Behind the slider of a hand clamp, 3,000 a year, a rod does two jobs: it clamps a bronze guide to the slider's tail, and it strikes the stop that limits the arm's opening. Taking the guide's rear face as datum, the guide is 6 mm thick with a 6.6 mm hole, the tail in front of it has 6 mm of M6 thread with a lever's slit beyond, and the stop's face stands 25 mm to the rear at full opening, inside a well 13 mm in diameter. The blow is about 1.7 kN along the axis, and the rod is tightened before the well's block is fitted.

The blow should go into the guide and the tail, not into the thread. I therefore turn the rod from C45 with a body of 12 mm diameter and a square shoulder. The shoulder bears on the ring round the guide's hole, about 79 mm², so 1.7 kN makes 22 MPa there.

The body is 25 mm long to meet the stop, and 12 mm in diameter leaves 0.5 mm round it in the well. The M6 end is 12 mm long: it passes the 6 mm guide, fills the 6 mm thread and ends flush, so nothing stands into the lever's slit. A relief 4.6 mm in diameter and 2.5 mm wide lets the shoulder seat fully.

Two flats, 10 mm apart and 8 mm long, take a spanner at the free end. Thread locker holds the rod, because every opening stroke knocks on it.

The model, in build123d:

```python
"""Guide rod. Its shoulder, on z = 0, clamps the guide plate; its far end meets the open stop."""

from build123d import *

ROD_D, ROD_L, ROD_THREAD, ROD_THREAD_L, ROD_RELIEF, ROD_AF, ROD_FLAT_L = 12, 25, 6, 12, (4.6, 2.5), 10, 8


def outline(corners):
    """A face through (x, y, corner radius) points."""
    with BuildSketch() as s:
        with BuildLine():
            Polyline(*[c[:2] for c in corners], close=True)
        face = make_face(mode=Mode.PRIVATE).face()
        add(face if face.normal_at().Z > 0 else -face)
        for x, y, r in corners:
            if r:
                fillet(s.vertices().sort_by_distance((x, y, 0))[0], r)
    return s.sketch


def turned(points):
    """A solid of revolution about z through (radius, z) points."""
    with BuildPart() as p:
        with BuildSketch(Plane.XZ):
            add(outline([(r, z, 0) for r, z in points]))
        revolve(axis=Axis.Z)
    return p.part


r, t, (neck, width) = ROD_D / 2, ROD_THREAD / 2, ROD_RELIEF
with BuildPart() as p:
    add(turned([(0, -ROD_L), (r - 1, -ROD_L), (r, 1 - ROD_L), (r, 0), (neck / 2, 0), (neck / 2, width), (t, width),
                (t, ROD_THREAD_L - 1), (t - 1, ROD_THREAD_L), (0, ROD_THREAD_L)]))
    with BuildSketch(Plane.XY.offset(-ROD_L)):
        Rectangle(2 * ROD_D, 2 * ROD_D)
        Rectangle(2 * ROD_D, ROD_AF, mode=Mode.SUBTRACT)
    extrude(amount=ROD_FLAT_L, mode=Mode.SUBTRACT)

result = p.part
```
